This gear drives the rear axle of a solar model car, between a road wheel and the deck. Positions are from the inner face of the wheel's hub, inward.

- The pinion has 12 teeth, module 0.5, 20 degrees, with a profile shift of +0.3. It covers -1.5 to 3.5 mm. Centres are 15 mm and the reduction is 4 : 1.
- The end of the axle's bearing tube, 3 mm across, lies at 5.3 mm. The gear takes side thrust there and keeps 0.3 mm of play.
- The deck's edge is at 6 mm, and the wheel's rim at -3 mm.
- The axle is 2 mm thick, with a knurled seat of 2.05 mm, 17.5 mm above the track. The gear stays 4 mm clear of the track.
- The drive gives up to 8 mN m at about 2,000 rpm; the hub must hold 16 mN m.
- It runs dry outdoors. 10,000 a year.

A reduction of 4 : 1 from 12 teeth asks for 48. The pinion's shift of +0.3 is answered with -0.3 here, which keeps the centres at 15 mm. The tip radius comes to 12.35 mm, so 5.1 mm stays free above the track.

Acetal is moulded, since it runs dry and a small tool pays at 10,000 a year. The toothed disc is only 1.5 mm thick and lies at the hub's side, inside the pinion's width and 4.5 mm from the deck's edge. At 8 mN m the tooth force is 8 / 12 = 0.7 N, which this width carries easily.

A disc that thin would grip the axle poorly. A boss brings the length to 5 mm, fills the space up to the bearing with 0.3 mm of play, and takes the thrust. Its outside has 12 teeth, idle here. The bore of 1.9 mm presses onto the knurl, and has a lead-in at both ends.

The model, in CadQuery:

```python
"""Axle gear."""

from math import acos, cos, pi, radians, sin, tan
import cadquery as cq

PRESS_BORE = 1.9  # wheels, gear and pinion
LEAD_IN = 0.3
MODULE, PRESSURE_ANGLE = 0.5, 20
PINION_TEETH, GEAR_TEETH = 12, 48
SHIFT = 0.3  # plus on the pinion, minus on the gear, so that a stock pair fits the same centres
BACKLASH, DEDENDUM, ROOT_ROUND = 0.15, 1.5, 0.17
GEAR_W = 1.5
GEAR_BOSS_L = 5  # the boss has the pinion's teeth; they are idle here


def gear_outline(teeth, shift):
    """Involute teeth; the first one points along x."""
    alpha = radians(PRESSURE_ANGLE)
    pitch_r, tip_r = MODULE * teeth / 2, MODULE * (teeth / 2 + 1 + shift)
    base_r, root_r = pitch_r * cos(alpha), pitch_r - MODULE * (DEDENDUM - shift)
    thickness = MODULE * (pi / 2 + 2 * shift * tan(alpha)) - BACKLASH / 2

    def point(r, tooth, side):
        roll = acos(min(base_r / r, 1))
        half = thickness / (2 * pitch_r) + tan(alpha) - alpha - (tan(roll) - roll)
        angle = 2 * pi * tooth / teeth + side * half
        return r * cos(angle), r * sin(angle)

    foot_r = max(base_r, root_r + ROOT_ROUND)
    flank = [foot_r + (tip_r - foot_r) * k / 4 for k in range(5)]
    outline = cq.Workplane("XY").moveTo(*point(foot_r, 0, -1))
    for k in range(teeth):
        outline = (
            outline.spline([point(r, k, -1) for r in flank[1:]], includeCurrent=True)
            .threePointArc(point(tip_r, k, 0), point(tip_r, k, 1))
            .spline([point(r, k, 1) for r in flank[-2::-1]], includeCurrent=True)
            .threePointArc(point(root_r, k + 0.5, 0), point(foot_r, k + 1, -1))
        )
    return outline.close()


def bore_section(d, bottom, top):
    """Half section of a bore with a lead-in at each open end."""
    r, mouth = d / 2, (d + LEAD_IN) / 2
    return (
        cq.Workplane("XZ")
        .polyline([
            (0, bottom), (mouth, bottom), (r, bottom + LEAD_IN),
            (r, top - LEAD_IN), (mouth, top), (0, top),
        ])
        .close()
    )


gear = (
    gear_outline(GEAR_TEETH, -SHIFT).extrude(GEAR_W)
    .union(gear_outline(PINION_TEETH, SHIFT).extrude(GEAR_BOSS_L))
    .cut(bore_section(PRESS_BORE, 0, GEAR_BOSS_L).revolve(360, (0, 0, 0), (0, 1, 0)))
)

result = gear
```
